- Turning body of a wafer robot's hand; it houses tube, cables and a 26 x 44 mm board.
- Datum: wrist axis, top of the joint's neck; x forward, z up.
- Joint: 54 mm neck, a 37.96 mm spigot up to z 14.3, six M3 threads on a 48 mm circle, one 3 mm dowel. Its upper bearing ends at z 14.5; the arm's fixed post, with a 23.5 mm cap, comes up through the middle and brings tube and cables. The arm's lid lies at z -0.5, with a 55 mm hole round the neck.
- Blade: 44 mm wide, underside at z 9.7, root at x 92. Four M3 screws at x 100 and 117, y ±14; dowels at (96, -7) and (119.5, 7). The screws go through a clamp on the blade, 44 mm wide and from z 12.5 to 26, which fills the hand's front.
- Lid: 2.28 mm sheet over the whole hand, its top at z 28.5, held by six M2.5 screws.
- Earth: the arm's lead ends here on an M3 ring lug, whose seat is left free of anodising; the blade is earthed through its screws.
- A 300 mm wafer's edge comes back to x 128.
- Sensor head on the rear at x -40: two M3 screws at z 19 and two dowels at z 11.5, 18 mm apart; plugs pass a 12 mm port at z 15.
- Carries 0.5 kg at x 232. Clean air; 300 a year.

The blade's bed has to be parallel to the wrist's seat, because an error there grows over the blade's length. One block pocketed from 6061-T6 plate keeps the two related and leaves a closed box for tube, cables and a small board.

It is 62 mm wide and ends at x 126, 2 mm short of the wafer's edge. The floor is 5 mm thick. At the front it rises to a bed 36 mm long and open forwards, where the blade lies between side walls of 8.9 mm. The load there is small: 4.9 N x 0.106 m = 0.5 N m.

Under the wrist a 60 mm skirt reaches down to the neck. It covers the 55 mm hole in the arm's lid with a 0.5 mm gap, which hinders particles without a rubbing seal. The gap alone doesn't keep fine ones in: the robot's fan has to draw air inwards through it. A boss inside takes the spigot. The rear wall, 5 mm thick, carries the sensor head's holes and the port.

The model, in build123d:

```python
"""Wrist block. z = 0 is the underside of its floor, 3.5 mm above the top of the joint's neck; heights over 500 are from the robot's foot."""

import math
from build123d import *

MAZE_GAP = 0.5
LINK2_Z = 546
LINK2_TOP = 578
HAND_Z = 582
HAND_TOP = 607
LID_T = 2.28
SKIRT_D = 60
FLOOR_T = 5
POST_SEAT = 4
POST_STEP = 19
SPACER_H, SPIGOT_D, FLANGE_CIRCLE = 10, 38, 48
BEARING_TOP = POST_STEP + 2 * 7 + SPACER_H
WRIST_SEAT_Z = LINK2_Z + POST_SEAT
HAND_W, HAND_FRONT, HAND_REAR, HAND_FRONT_R, HAND_REAR_R = 62, 126, -40, 8, 20
HAND_LID_SCREWS = [(x, s * y) for x, y in ((-28, 20.5), (45, 26.5), (110, 26.5)) for s in (1, -1)]
HEAD_SCREW_Z = 597.5
HEAD_DOWEL_Z = 590
HEAD_SCREW_PITCH = 18
HEAD_PORT_D = 12
HEAD_PORT_Z = 593.5
HAND_BOARD, HAND_BOARD_RISE = (52, 8.5), 3.5
BLADE_TOP, BLADE_T, FOIL_T = 591, 2.34, 0.46
BLADE_Z = BLADE_TOP - BLADE_T - FOIL_T
BLADE_ROOT = 92
BLADE_NECK = 44
BLADE_SCREWS = [(x, y) for x in (100, 117) for y in (-14, 14)]
BLADE_DOWELS = [(96, -7), (119.5, 7)]  # the blade goes on one way up only
BOARDS = {"motion": (108, 104), "power": (36, 154), "driver": (70, 42), "sensor": (26, 44)}
BOARD_HOLES = {name: [(i * (w / 2 - 4), j * (h / 2 - 4)) for i in (-1, 1) for j in (-1, 1)] for name, (w, h) in BOARDS.items()} | {"sensor": [(0, -18), (0, 18)]}
LUG_BOSS_D = 7
LUG_BOSS_TOP = 11
HAND_LUG = (45, -11.5)
METRIC = {2.5: (0.45, 2.9, 5), 3: (0.5, 3.4, 6.5), 4: (0.7, 4.5, 8), 5: (0.8, 5.5, 9.5), 6: (1, 6.6, 11), 10: (1.5, 11, 18)}
TIGHT = 0.02
PIN = 3
PIN_L = 8
SLIP = 0.02
LOW, HIGH = (Align.CENTER, Align.CENTER, Align.MIN), (Align.CENTER, Align.CENTER, Align.MAX)


def polar(r, angle, x=0, y=0):
    return x + r * math.cos(math.radians(angle)), y + r * math.sin(math.radians(angle))


def ring_of(r, count, start=0, x=0, y=0):
    return [polar(r, start + 360 * k / count, x, y) for k in range(count)]


def facing(point, way):
    """A place on a face that looks along way."""
    return Location(Plane(origin=point, z_dir=way))


def on_top(points, z):
    return [Location((x, y, z)) for x, y in points]


def beneath(points, z):
    return [Location((x, y, z), (180, 0, 0)) for x, y in points]


def drilled(places, d, depth):
    with Locations(*places):
        Cylinder(d / 2, depth, align=HIGH, mode=Mode.SUBTRACT)


def tapped(places, m, depth):
    """Blind threads, drilled three pitches deeper."""
    drilled(places, m, depth)
    drilled(places, round(m - METRIC[m][0] + 0.001, 1), depth + 3 * METRIC[m][0])


def cleared(places, m, depth, sink=0):
    drilled(places, METRIC[m][1], depth)
    if sink:
        drilled(places, METRIC[m][2], sink)


def seat(place, d, depth, lead=0.4):
    """A bore with a lead-in."""
    drilled([place], d, depth)
    with Locations(place):
        Cone(d / 2, d / 2 + lead, lead, align=HIGH, mode=Mode.SUBTRACT)


FLANGE_SCREWS = ring_of(FLANGE_CIRCLE / 2, 6, 30)
NECK_DOWEL = (FLANGE_CIRCLE / 2, 0)


def lug_boss(spot):
    with Locations((*spot, FLOOR_T)):
        Cylinder(LUG_BOSS_D / 2, LUG_BOSS_TOP - FLOOR_T, align=LOW)
    tapped(on_top([spot], LUG_BOSS_TOP), 3, 7)


WRIST_SKIRT = HAND_Z - LINK2_TOP - MAZE_GAP


def neck_socket(height, skirt):
    """The skirt that seats on a joint's neck, the boss that takes its spigot and stands just clear of its upper bearing, and the screws and dowel round it."""
    Cylinder(SKIRT_D / 2, skirt, align=HIGH)
    with Locations((0, 0, FLOOR_T)):
        Cylinder(SPIGOT_D / 2 + 1.8, height + 1.7 - FLOOR_T, align=LOW)
    seat(beneath([(0, 0)], -skirt)[0], SPIGOT_D, skirt + height + 0.2)
    drilled(on_top([(0, 0)], height + 1.7), 28, 1.5)
    cleared(on_top(FLANGE_SCREWS, FLOOR_T), 3, FLOOR_T + skirt)
    drilled(beneath([NECK_DOWEL], -skirt), PIN + SLIP, PIN_L / 2 + 0.5)


def hand_outline():
    with BuildSketch(mode=Mode.PRIVATE) as sketch:
        with Locations((HAND_REAR, 0)):
            Rectangle(HAND_FRONT - HAND_REAR, HAND_W, align=(Align.MIN, Align.CENTER))
        fillet(sketch.vertices().group_by(Axis.X)[0], HAND_REAR_R)
        fillet(sketch.vertices().group_by(Axis.X)[-1], HAND_FRONT_R)
    return sketch.sketch


HAND_WALL = 5
HAND_BOARD_POSTS = [(HAND_BOARD[0] + v, HAND_BOARD[1]) for _, v in BOARD_HOLES["sensor"]]


def head_joint(x, z, way):
    """Where the screws, the dowels and the cables pass between wrist block and mapping head, in a piece whose origin is at the height z."""
    pairs = [[facing((x, s * HEAD_SCREW_PITCH / 2, high - z), (way, 0, 0)) for s in (-1, 1)] for high in (HEAD_SCREW_Z, HEAD_DOWEL_Z)]
    return *pairs, [facing((x, 0, HEAD_PORT_Z - z), (way, 0, 0))]


top, bed = HAND_TOP - HAND_Z - LID_T, BLADE_Z - HAND_Z
with BuildPart() as block:
    extrude(hand_outline(), top)
    with BuildSketch(Plane.XY.offset(FLOOR_T)):
        Circle(28)
        with Locations((HAND_REAR + HAND_WALL, 0)):
            RectangleRounded(30, 32, 3.5, align=(Align.MIN, Align.CENTER))
        RectangleRounded(BLADE_ROOT - 2, BLADE_NECK + 0.2, 6.5, align=(Align.MIN, Align.CENTER))
    extrude(amount=top, mode=Mode.SUBTRACT)
    with Locations((30, 0, bed)):  # the blade's bed, open to the front
        Box(HAND_FRONT, BLADE_NECK + 0.2, top, align=(Align.MIN, Align.CENTER, Align.MIN), mode=Mode.SUBTRACT)
    neck_socket(WRIST_SEAT_Z + BEARING_TOP - HAND_Z, WRIST_SKIRT)
    with Locations(*on_top(HAND_BOARD_POSTS, FLOOR_T)):
        Cylinder(3.2, HAND_BOARD_RISE, align=LOW)
    tapped(on_top(HAND_BOARD_POSTS, FLOOR_T + HAND_BOARD_RISE), 3, 5.2)
    lug_boss(HAND_LUG)
    drilled(on_top(BLADE_SCREWS, bed), 3, bed)
    drilled(on_top(BLADE_DOWELS, bed), PIN - TIGHT, bed)
    tapped(on_top(HAND_LID_SCREWS, top), 2.5, 5)
    for places, d in zip(head_joint(HAND_REAR, HAND_Z, -1), (METRIC[3][1], PIN + SLIP, HEAD_PORT_D)):
        drilled(places, d, HAND_WALL)

result = block.part
```
